An optical encoder on a motor's rear face needs one carrier for its lamp, beam mask and circuit board. Heights start at that face. The motor offers a 23.98 mm register 2 mm high, a 3 mm hole at radius 17, 120°, and M3 threads on a 36 mm circle at 60, 160 and 310°. A 33.2 mm glass disc turns at 13 to 14 mm. The board's underside lies at 16.5 mm, within 0.1; it is 46 mm across, with 2.2 mm tapping screws on a 40 mm circle at 90, 210 and 330°, and locating holes 20.3 mm each side of the axis. The lamp, 5.4 mm wide and 5.6 mm high, stands at radius 14.5, 270°, seated at 5 mm, its leads below. The mask lies at 11 mm, with 1.3 mm holes 4.8 mm each side of the lamp. The cover's seal leaves 48 mm. Air reaches 90 °C; 3,000 a year.

Lamp, mask and board must line up with a disc fixed to the shaft, so one moulding carries all three and centres itself on the motor's register with a 24.1 mm bore. Glass-filled PBT holds its shape at 90 °C, and a two-plate mould forms everything along the axis.

The floor is 2.4 mm thick and 46 mm across. Three 5 mm posts rise to 16.5 mm and alone set the board's height. Two thinner pillars stop 0.5 mm lower and only locate it with 2 mm pegs. A wall 1.6 mm thick and 12 mm high joins the posts. The posts are cored from below, so that they don't sink.

The lamp's tower has a 5.5 mm bore down to its seat, a slot that lets the leads out, and two 1.2 mm pins for the mask. A 2.9 mm peg underneath clocks the base, and the uneven screw pattern lets it fit one way only.

The model, in build123d:

```python
"""Encoder base."""

import math
from build123d import *

LEAD_IN = 0.5
DRAFT_PLASTIC = 1
ROOT_R = 0.5
CLEAR = {3: 3.4, 4: 4.5, 5: 5.5}
REGISTER_D = 24
BASE_D, BASE_BORE, BASE_T, BASE_WALL, BASE_WALL_H = 46, REGISTER_D + 0.1, 2.4, 1.6, 12
BASE_PCD, BASE_ANGLES, BASE_PAD_D, BASE_PAD_T = 36, (60, 160, 310), 6, 3  # uneven, so that it fits one way only
BASE_PEG = (17, 120)
BASE_PEG_D = 2.9
BASE_PEG_L = 2
PILLAR_X, PILLAR_D, BOARD_PEG_D = 20.3, 3.2, 2  # two pegs locate the board, in a hole and a slot
POST_PCD = 40
POST_D = 5
POST_PILOT = 1.9
POST_DEPTH = 9
POST_CORE = 2.4
TRACK_R, LAMP_Z, LAMP_BORE, LAMP_SLOT, TOWER_CORE = 14.5, 5, 5.5, 2, 1.6  # TRACK_R is the glass disc's middle track, 256 periods of 0.36 mm, which the lamp shines through
MASK_L, MASK_W, MASK_T, MASK_Z, MASK_PIN_X, MASK_PIN_D = 14, 7.6, 0.5, 11, 4.8, 1.2
BOARD_T = 1.6
BOARD_Z = 16.5
UP = (Align.CENTER, Align.CENTER, Align.MIN)
DOWN = (Align.CENTER, Align.CENTER, Align.MAX)


def tan(degrees):
    return math.tan(math.radians(degrees))


def polar(r, degrees):
    return (r * math.cos(math.radians(degrees)), r * math.sin(math.radians(degrees)))


THIRDS = (90, 210, 330)
POSTS = [polar(POST_PCD / 2, a) for a in THIRDS]
BASE_HOLES = [polar(BASE_PCD / 2, a) for a in BASE_ANGLES]
PILLARS = [(side * PILLAR_X, 0) for side in (-1, 1)]


def shape(corners, plane=Plane.XY):
    """A sketch through corners (x, y) or (x, y, radius)."""
    with BuildSketch(plane) as sketch:
        Polygon(*[c[:2] for c in corners], align=None)
        for x, y, radius in (c for c in corners if len(c) == 3):
            fillet(sketch.vertices().sort_by_distance((x, y, 0))[0], radius)
    return sketch.sketch


def section(corners):
    """Half a section through the axis, from corners (r, z) or (r, z, radius)."""
    return shape(corners, Plane.XZ)


def upstand(width, height, draft):
    """Half the section of a boss or rib on a floor at z = 0, with its draft and the radius at its root."""
    root = width / 2 + height * tan(draft)
    return [(0, -ROOT_R), (root + ROOT_R, -ROOT_R), (root + ROOT_R, 0), (root, 0, ROOT_R), (width / 2, height), (0, height)]


def boss(d, height, draft):
    with BuildPart() as round_boss:
        revolve(section(upstand(d, height, draft)), Axis.Z)
    return round_boss.part


MASK_PINS = [(side * MASK_PIN_X, 0) for side in (-1, 1)]
PILLAR_TOP = BOARD_Z - 0.5  # the board rests on the three posts alone

rim, lean = BASE_D / 2, BASE_WALL_H * tan(DRAFT_PLASTIC)
with BuildPart() as base:
    revolve(section([(BASE_BORE / 2 + LEAD_IN, 0), (rim, 0), (rim - lean, BASE_WALL_H), (rim - BASE_WALL, BASE_WALL_H), (rim - BASE_WALL - lean, BASE_T, ROOT_R),
                     (BASE_BORE / 2, BASE_T), (BASE_BORE / 2, LEAD_IN)]), Axis.Z)
    with Locations(*[(x, y, BASE_T) for x, y in POSTS]):
        add(boss(POST_D, BOARD_Z - BASE_T, DRAFT_PLASTIC))
    with Locations(*[(x, y, BASE_T) for x, y in PILLARS]):
        add(boss(PILLAR_D, PILLAR_TOP - BASE_T, DRAFT_PLASTIC))
    Cone(rim, rim - BOARD_Z * tan(DRAFT_PLASTIC), BOARD_Z, align=UP, mode=Mode.INTERSECT)
    with Locations(*[(x, y, PILLAR_TOP) for x, y in PILLARS]):
        Cylinder(BOARD_PEG_D / 2, BOARD_Z + BOARD_T - PILLAR_TOP, align=UP)
    with Locations(polar(*BASE_PEG)):
        Cylinder(BASE_PEG_D / 2, BASE_PEG_L, align=DOWN)
    chamfer(base.edges().group_by(Axis.Z)[0] + base.edges().group_by(Axis.Z)[-1], 0.4)
    with Locations(*BASE_HOLES):
        Cylinder(BASE_PAD_D / 2, BASE_PAD_T, align=UP)
        Hole(CLEAR[3] / 2)
    with Locations(*[(x, y, BOARD_Z) for x, y in POSTS]):
        Cone(POST_PILOT / 2 - 0.09, POST_PILOT / 2, POST_DEPTH, align=DOWN, mode=Mode.SUBTRACT)
    with Locations(*POSTS):
        Cone(POST_CORE / 2 + 0.15, POST_CORE / 2, BOARD_Z - POST_DEPTH - 1.5, align=UP, mode=Mode.SUBTRACT)
    # the lamp's tower, with its seat, a slot for the leads and two pins for the mask
    with BuildSketch(Plane.XY.offset(BASE_T)):
        with Locations((0, -TRACK_R)):
            SlotOverall(MASK_L + 0.4, MASK_W + 0.4)
    extrude(amount=MASK_Z - BASE_T, taper=DRAFT_PLASTIC)
    with Locations((0, -TRACK_R, LAMP_Z)):
        Cone(LAMP_BORE / 2, LAMP_BORE / 2 + 0.1, MASK_Z - LAMP_Z, align=UP, mode=Mode.SUBTRACT)
    with BuildSketch(Plane.XY.offset(MASK_Z)):
        with Locations((0, -TRACK_R - 1.6)):
            SlotOverall(7.4, LAMP_SLOT + 0.3, rotation=90)
    extrude(amount=BASE_T - MASK_Z, taper=DRAFT_PLASTIC, mode=Mode.SUBTRACT)
    with Locations(*[(x, -TRACK_R, MASK_Z) for x, _ in MASK_PINS]):
        Cylinder(MASK_PIN_D / 2, MASK_T, align=UP)
    with Locations(*[(x, -TRACK_R) for x, _ in MASK_PINS]):
        Cone(TOWER_CORE / 2 + 0.2, TOWER_CORE / 2, MASK_Z - BASE_WALL, align=UP, mode=Mode.SUBTRACT)

result = base.part
```
